- Inside a battery box worn on the arm: hold the cable that comes in under the floor, and close the hatch through which its plug was passed.
- Datum: the floor's upper face, at the line between two screw holes. The floor is 1.5 mm thick.
- Screws: 2.2 mm pan head, 14 mm apart, across the cable.
- Cable: 3.5 mm, rubber jacket. It lies in a trench 6.6 mm wide, with its centre 3.5 mm below the datum.
- Hatch: 6.6 mm wide, from 4.5 to 11.5 mm from the screw line toward the cable's entry.
- A circuit board lies 5.3 mm above the floor.
- The cable may be pulled with about 40 N.
- A dealer must be able to change the cable with a screwdriver.
- 200 a year.

Clamping and closing are done from the same side at the same time, so one piece can do both. It has steps on its underside and is needed in small numbers, which suits PA12 printed from powder.

The bar is 20 x 6 mm and 1.8 mm thick, with the two screws at its ends. With the screw heads it stays about 3.6 mm high, under the board.

A foot, 4 mm along the cable and 5.5 mm wide, reaches 2.45 mm down into the trench. The top of the cable lies 1.75 mm down, so the foot presses 0.7 mm into the jacket. Whether that holds 40 N is to be tested.

A nose runs from the bar to the hatch. There it drops by the floor's 1.5 mm and fills the opening with 0.2 mm of play at its sides and end.

The model, in CadQuery:

```python
"""Lead clamp."""

import cadquery as cq

PRINT_PLAY = 0.2  # at each side and end of the nose, in the hatch
LEAD_D = 3.5
WALL = 1.5
FAIRING = (11, 32, 20)
TRENCH_W, HATCH_L = 6.6, 5.5  # the lead's plug comes up through a hatch in the floor, which the clamp's nose then shuts
LEAD_Z, CLAMP_AT, CLAMP_SPAN, CLAMP_T, CLAMP_BITE = -2, 26, 14, 1.8, 0.7

clamp = (
    cq.Workplane("XY")
    .slot2D(CLAMP_SPAN + 6, 6, 90)
    .pushPoints([(0, -CLAMP_SPAN / 2), (0, CLAMP_SPAN / 2)])
    .circle(1.25)
    .extrude(CLAMP_T)
)

bite_h = WALL - LEAD_Z - LEAD_D / 2 + CLAMP_BITE
bite = cq.Workplane("XY", origin=(0, 0, -bite_h)).box(4, LEAD_D + 2, bite_h, centered=(True, True, False))

# the nose
nose_l = FAIRING[1] + HATCH_L - CLAMP_AT
nose_w = TRENCH_W - 2 * PRINT_PLAY
plug_l = WALL + HATCH_L - 2 * PRINT_PLAY
nose = cq.Workplane("XY", origin=(-PRINT_PLAY, 0, 0)).box(
    nose_l, nose_w, CLAMP_T, centered=(False, True, False)
)
plug = cq.Workplane("XY", origin=(nose_l - PRINT_PLAY - plug_l, 0, -WALL)).box(
    plug_l, nose_w, CLAMP_T + WALL, centered=(False, True, False)
)

result = clamp.union(bite).union(nose).union(plug)
```
